On a robot's roller deck, an upright pin rises in front of a loaded pallet and keeps it aboard. Heights are from the roller tops. Lowered, the pin must end 10 mm below them; raised by 140 mm, it must cover a pallet board 100 to 122 mm up, which can push it with 4.4 kN at 111 mm. It slides in two 40 mm bores, each 40 mm long, that span 104 to 144 and 225 to 265 mm below the rollers, with a wiper above against wood dust. A linear actuator stands on the same axis and lifts the pin from inside: its tube is 22 mm thick, and its rod's end has a 6 mm cross hole, 250 mm below the rollers when lowered, and reaches 10 mm beyond it. The actuator's body starts 436 mm down; its motor stands 23 mm off-axis. 200 pins a year.

The push acts 215 mm above the upper bore, which makes 946 N m, so I take 42CrMo4, turned from bar. Dust and sliding call for a hard surface: the pin is ground to 39.9 mm and hard chromed.

It is 395 mm long. Raised, its top stands 130 mm over the rollers and its foot still fills the lower bore; lowered, it stays 31 mm above the actuator's body and 3 mm clear of its motor.

A 23 mm bore, 169 mm deep, slips over the 22 mm tube and ends 4 mm beyond the rod. When the pin is up, this hollow part stands at the mouth of the upper bore, the weakest place: 946 N m on 5,550 mm³ is about 170 MPa, roughly a quarter of the yield of the quenched and tempered steel.

The 6 mm cross hole is 155 mm from the foot and runs at right angles to the push, where bending strains the pin least. Both ends have 2 mm chamfers.

The model, in CadQuery:

```python
"""Stop pin."""

import cadquery as cq

BODY_Z = 500
PIN_D = 40
ROLLER_Z = 976
DECK_Z = 845
STOP_STROKE, PIN_TOP, PIN_PLAY = 140, ROLLER_Z + 20, 0.1  # lowered, a pin is 10 under the rollers' tops; raised, it covers the pallet's cross board, 100 to 122 over them
GUIDE_Z = DECK_Z - 104
ROD_TUBE = 22
ROD_SHUT = STOP_STROKE + 90
ROD_PIN = 6
CLEVIS_Z = BODY_Z + 26
PIN_L = PIN_TOP - GUIDE_Z + STOP_STROKE
PIN_EYE = CLEVIS_Z + ROD_SHUT - (PIN_TOP - PIN_L)
PIN_SOCKET, PIN_BORE = PIN_EYE + 14, ROD_TUBE + 1


def make_stop_pin():
    """Ground under size for its hard chrome; it slides down over the actuator's tube.

    z = 0 is the pin's foot, 405 below the roller tops when lowered. The constants ending in _Z are heights from the floor; ROLLER_Z is that of the rollers' axes, 30 below their tops.
    """
    pin = (
        cq.Workplane("XY")
        .circle((PIN_D - PIN_PLAY) / 2)
        .extrude(PIN_L)
        .faces("<Z or >Z")
        .edges()
        .chamfer(2)
        .faces("<Z")
        .workplane()
        .hole(PIN_BORE, PIN_SOCKET)
    )
    eye = cq.Workplane("YZ", origin=(0, 0, PIN_EYE)).circle(ROD_PIN / 2).extrude(PIN_D, both=True)
    return pin.cut(eye)  # where the pallet's push strains it least


result = make_stop_pin()
```
